We need ten left walls a year for a three-level ward cart, indoors and wiped down. Each level may carry 50 N. Measure up from the lower edge and rearward (y) from mid-depth. Three boards, 12 thick and up to 290 deep, meet the inner face, centred 6, 379 and 649 up; each has a tenon 160 wide and 3.5 long with 3.5 root radii, and screws at y ±110. Box walls take screws at y ±139, 30 and 80 up; lid cleats at y ±58 and ±96, 88 up. The lid's underside is 98 up, its top 110, and fingers must reach under it from the side. Outside, a stop button's housing centres 595 up at y 124, with a 28 mm hollow and screws ±25 up and ±10 across. The button reaches 5 mm into the panel; its 3 mm lead goes inside 55 up, with a plug that passes a 12 mm hole.

Painted 12 mm plywood carries the shelves and has enough thickness to hide the stop lead. The panel is 700 × 290 mm and is routed from both faces.

The shelf housings are 4 mm deep, so 8 mm of board remains and the tenons have 0.5 mm of end clearance. They are 12.5 mm wide and 175 mm long, which leaves room for the tenons' root radii and the cutter's own corners. They stop short of the edges, so the shelf screws at y ±110 pass through full thickness. The 14 screw holes that pass right through are countersunk outside.

A finger slot 60 mm long starts 22 mm below the lid and ends 10 mm above its underside. On the outside, a 28 mm recess, 8 mm deep, gives the button's 5 mm another 3 mm for wires. From there a groove 6 mm wide and deep takes the lead down to its 12 mm hole. The panel rises 45 mm above the top shelf and so keeps goods in at the side.

CAD program (CadQuery, mm):

```python
"""Left side panel. Drawn flat with its inner face up; x is the height."""

import cadquery as cq

BODY_D = 290
BODY_H = 700
BODY_Z = 245
BOARD = 12
BOX_H = 110
MIDDLE_Z, TOP_Z = 630, 900
LID_Z = BODY_Z + BOX_H - BOARD
TENON_W = 160
HOUSING_DEPTH = 4
HOUSING_PLAY = 0.5
ROUTER_R = 3.5
HOUSING_L = TENON_W + 4 * ROUTER_R + 1
CLEAT_H = 20
CLEAT_Y = 84
CLEAT_SCREWS = (-26, 12)
SHELF_SCREW_Y, WALL_SCREW_Z = 110, (30, 80)
FINGER_W, FINGER_UNDER, FINGER_LIFT, FINGER_R = 60, 22, 10, 6
WOOD_CLEAR = 4
WOOD_SINK = 7.2
WOOD_PILOT = 2.5
LEVELS = (BOARD / 2, MIDDLE_Z - BODY_Z - BOARD / 2, TOP_Z - BODY_Z - BOARD / 2)
SIDE_SCREWS = [
    *[(level, s * SHELF_SCREW_Y) for level in LEVELS for s in (-1, 1)],
    *[(z, s * (BODY_D - BOARD) / 2) for z in WALL_SCREW_Z for s in (-1, 1)],
    *[(BOX_H - BOARD - CLEAT_H / 2, s * (CLEAT_Y + y)) for s in (-1, 1) for y in CLEAT_SCREWS],
]
STOP_Y = 124
STOP_Z = 840
STOP_ENTRY_Z = 300
STOP_ENTRY_D = 12
POD_ROOM = 28
POD_SCREWS = [(x, y) for x in (-25, 25) for y in (-10, 10)]
POD_PILOT_DEPTH = 9.5
GROOVE_W = 6
GROOVE_DEPTH = 6
RECESS_DEPTH = 8


def housings():
    """The rebate for the floor and the housings for the two shelves."""
    top = cq.Workplane("XY", origin=(0, 0, BOARD))
    rebate = top.rect(2 * BOARD, HOUSING_L).extrude(-HOUSING_DEPTH)
    shelves = (
        top.pushPoints([(level, 0) for level in LEVELS[1:]])
        .rect(BOARD + HOUSING_PLAY, HOUSING_L)
        .extrude(-HOUSING_DEPTH)
    )
    return rebate.union(shelves).edges("|Z").fillet(ROUTER_R)


def finger_hole():
    return (
        cq.Workplane("XY", origin=(LID_Z - BODY_Z - FINGER_UNDER, 0, 0))
        .box(FINGER_UNDER + FINGER_LIFT, FINGER_W, BOARD, centered=(False, True, False))
        .edges("|Z")
        .fillet(FINGER_R)
    )


panel = (
    cq.Workplane("XY")
    .box(BODY_H, BODY_D, BOARD, centered=(False, True, False))
    .cut(housings())
    .cut(finger_hole())
    .faces("<Z")
    .workplane(origin=(0, 0, 0))
    .pushPoints(SIDE_SCREWS)
    .cskHole(WOOD_CLEAR, WOOD_SINK, 90)
)

# Recess for the stop button, groove for its lead, and the hole that its plug passes
stop = cq.Workplane("XY", origin=(STOP_Z - BODY_Z, STOP_Y, 0))
entry = cq.Workplane("XY", origin=(STOP_ENTRY_Z - BODY_Z, STOP_Y, 0))
panel = (
    panel.cut(stop.circle(POD_ROOM / 2).extrude(RECESS_DEPTH))
    .cut(stop.pushPoints(POD_SCREWS).circle(WOOD_PILOT / 2).extrude(POD_PILOT_DEPTH))
    .cut(entry.box(STOP_Z - STOP_ENTRY_Z, GROOVE_W, GROOVE_DEPTH, centered=(False, True, False)))
    .cut(entry.circle(STOP_ENTRY_D / 2).extrude(BOARD))
)

result = panel
```
